This lever of a pair of hand pruning shears carries the cutting edge and one handle, and slides flat against a hooked counter-jaw; 200,000 are needed a year, to make 5,000 cuts in wet green wood between sharpenings and survive a 1.5 m drop. Measured from the pivot axis, with the jaw toward +Y, the handle toward +X and the counter-jaw's face at Z = 0, it turns on a 6.9 mm shoulder, holds a 3 mm rivet at (6.25, -40.5) and, on a 10 mm zinc boss whose 4.1 mm slot is crimped over the bow's inner edge, a spring's end at (14, -27), and runs into a moulded grip that ends at Y -140; below the spring its shank, centred on Z = 0, butts the other lever at X 1, and at 34° open its heel lands on a 5.5 mm round stop centred at (-10.2, -7.25). The hand squeezes with 300 N up to 135 mm from the pivot, and our presses take steel up to 4.5 mm thick.

The lever needs a lasting edge and a shank that springs back, in one piece. It is stamped from 4 mm O1 tool steel and tempered to 50 HRC, which holds an edge and leaves the shank tough.

The shank bows round the spring and is 7.7 mm wide at its narrowest, 27 mm below the pivot. There 300 N × 108 mm over 4 × 7.7² / 6 mm³ gives 820 MPa, and the tight inside curve lifts it to about 1,125 MPa, against a yield near 1,300 MPa.

A 1.8 mm joggle brings the shank onto Z = 0. The cutting face is ground after hardening, which leaves the jaw 3.8 mm thick. The edge is a convex belly with a single 20° bevel on the far side, so the face against the counter-jaw stays flat. The 7 mm bore gives 0.1 mm of play, and the heel is flat at Y -4.5, where the stop's rim arrives. The tang widens toward its end to lock the grip on.

The model, in FreeCAD:

```python
"""Blade half."""

from math import radians, sin, tan
import FreeCAD as App
import Part
from FreeCAD import Vector

STRIP, FACE_STOCK = 4, 0.2  # the strip, and what is ground off the cutting faces
JAW = STRIP - FACE_STOCK
JOGGLE_WAY, JOGGLE_AT = -45, 15.5  # the joggle brings each shank into the cutting plane; it starts this far along this way
JOGGLE_ANGLE, JOGGLE_R = 15, 8
JOGGLE_DROP = JAW - STRIP / 2
JOGGLE_RUN = JOGGLE_DROP / tan(radians(JOGGLE_ANGLE))
JOGGLE_BROW = JOGGLE_AT + (JOGGLE_R + STRIP) * tan(radians(JOGGLE_ANGLE / 2))
BOW = [(8.5, -7, 6), (27.5, -17.5, 18.5)]
WINDOW = [(12, -35, 10), (18.5, -27.5, 6), (11, -17, 16)]
TANG = [(22.5, -37, 10), (23.5, -46.5, 8), (19, -62, 25), (29, -113, 40), (28.5, -131, 5), (17.5, -131, 5), (11.5, -62, 30), (13, -45, 2)]  # widens to lock the grip on
BUTT_X = 1
RIVET_LOBE = [(BUTT_X, -45, 3), (BUTT_X, -35, 1.5)]
BELLY = [(3, 51, 26), (10.5, 36, 36)]  # the blade's: it crosses the hook's edge at one point from heel to tip, and the point keeps its spine
HEEL_Y = -4.5
HEEL = [(-1, -16.5, 3), (-1.2, -9.5, 3), (-7.8, HEEL_Y, 2), (-11.5, HEEL_Y, 1)]
BLADE = [*HEEL, (-10, 6, 15), (-2.5, 33, 80), (-5.5, 56.5, 1.2), *BELLY]
BLADE_HALF = BOW + TANG + RIVET_LOBE + WINDOW + BLADE
BLADE_BEVEL = [(9.5, 9), *BELLY[::-1], (-22.5, 67.5)], 20, -FACE_STOCK  # on the back of the tool
BORE = 7
RIVET_X = 6.25
RIVET_Y = -40.5
RIVET_HOLE = 3.1

Z = Vector(0, 0, 1)


def contour(corners, close=True):
    """Lines and tangent arcs through corners x, y, radius."""
    points = [Vector(corner[0], corner[1], 0) for corner in corners]
    count = len(points)
    arcs = []
    for i in range(count) if close else range(1, count - 1):
        point, radius = points[i], corners[i][2]
        back = (points[i - 1] - point).normalize()
        ahead = (points[(i + 1) % count] - point).normalize()
        half = back.getAngle(ahead) / 2
        reach = radius / tan(half)
        middle = point + (back + ahead).normalize() * (radius / sin(half) - radius)
        arcs.append((point + back * reach, middle, point + ahead * reach))

    start = arcs[-1][2] if close else points[0]
    edges = []
    for begin, middle, end in arcs:
        edges.append(Part.LineSegment(start, begin).toShape())
        edges.append(Part.Arc(begin, middle, end).toShape())
        start = end
    if not close:
        edges.append(Part.LineSegment(start, points[-1]).toShape())
    return Part.Wire(edges)


def normal(face):
    """The outward normal in the middle of a face."""
    u0, u1, v0, v1 = face.ParameterRange
    return face.normalAt((u0 + u1) / 2, (v0 + v1) / 2)


def thicken(face):
    """One thickness of strip, square to the face."""
    if isinstance(face.Surface, Part.Plane):
        return face.extrude(normal(face) * STRIP)
    return Part.Shell([face]).makeOffsetShape(STRIP, 1e-5, fill=True)


def lever(corners):
    """One thickness of strip: the head, joggled down to the shank, lobe and tang, with its cutting face ground."""
    joggle = [(-80, JAW), (JOGGLE_BROW, JAW, JOGGLE_R + STRIP), (JOGGLE_BROW + JOGGLE_RUN, STRIP / 2, JOGGLE_R), (140, STRIP / 2)]
    over = Part.makePolygon([
        Vector(140, STRIP / 2, 0),
        Vector(140, 2 * STRIP, 0),
        Vector(-80, 2 * STRIP, 0),
        Vector(-80, JAW, 0),
    ])
    profile = Part.Face(Part.Wire(contour(joggle, close=False).Edges + over.Edges))
    profile.rotate(Vector(0, 0, 0), Vector(1, 0, 0), 90)
    profile.translate(Vector(0, -100, 0))
    above = profile.extrude(Vector(0, 200, 0))
    above.rotate(Vector(0, 0, 0), Z, JOGGLE_WAY)

    outline = Part.Face(contour(corners)).extrude(Vector(0, 0, 2 * STRIP))
    # the underside of what lies above the strip is the strip's top
    top = [face for face in outline.common(above).Faces if normal(face).z < -0.5]
    slabs = [thicken(face) for face in top]
    ground = Part.makeBox(100, 140, STRIP, Vector(JOGGLE_AT - 100, -70, -STRIP))
    ground.rotate(Vector(0, 0, 0), Z, JOGGLE_WAY)
    return slabs[0].multiFuse(slabs[1:]).removeSplitter().cut(ground)


def bevel(corners, angle, z):
    """What the wheel takes off: the metal lies left of the path and rises from height z."""
    rise = STRIP + 0.5
    run = rise / tan(radians(angle))
    path = contour(corners, close=False)
    origin = Vector(corners[0][0], corners[0][1], z)
    way = (Vector(*corners[1][:2], 0) - Vector(*corners[0][:2], 0)).normalize()
    left = Z.cross(way)
    triangle = [(-run / 4, -rise / 4), (run, rise), (-run / 4, rise), (-run / 4, -rise / 4)]
    section = Part.makePolygon([origin + left * x + Z * y for x, y in triangle])
    return path.makePipeShell([section], True, False, 1)


def make_blade_half():
    holes = [
        Part.makeCylinder(BORE / 2, 4 * STRIP, Vector(0, 0, -2 * STRIP)),
        Part.makeCylinder(RIVET_HOLE / 2, 4 * STRIP, Vector(RIVET_X, RIVET_Y, -2 * STRIP)),
    ]
    return lever(BLADE_HALF).cut(holes).cut(bevel(*BLADE_BEVEL)).removeSplitter()


result = make_blade_half()
Part.show(result)
```
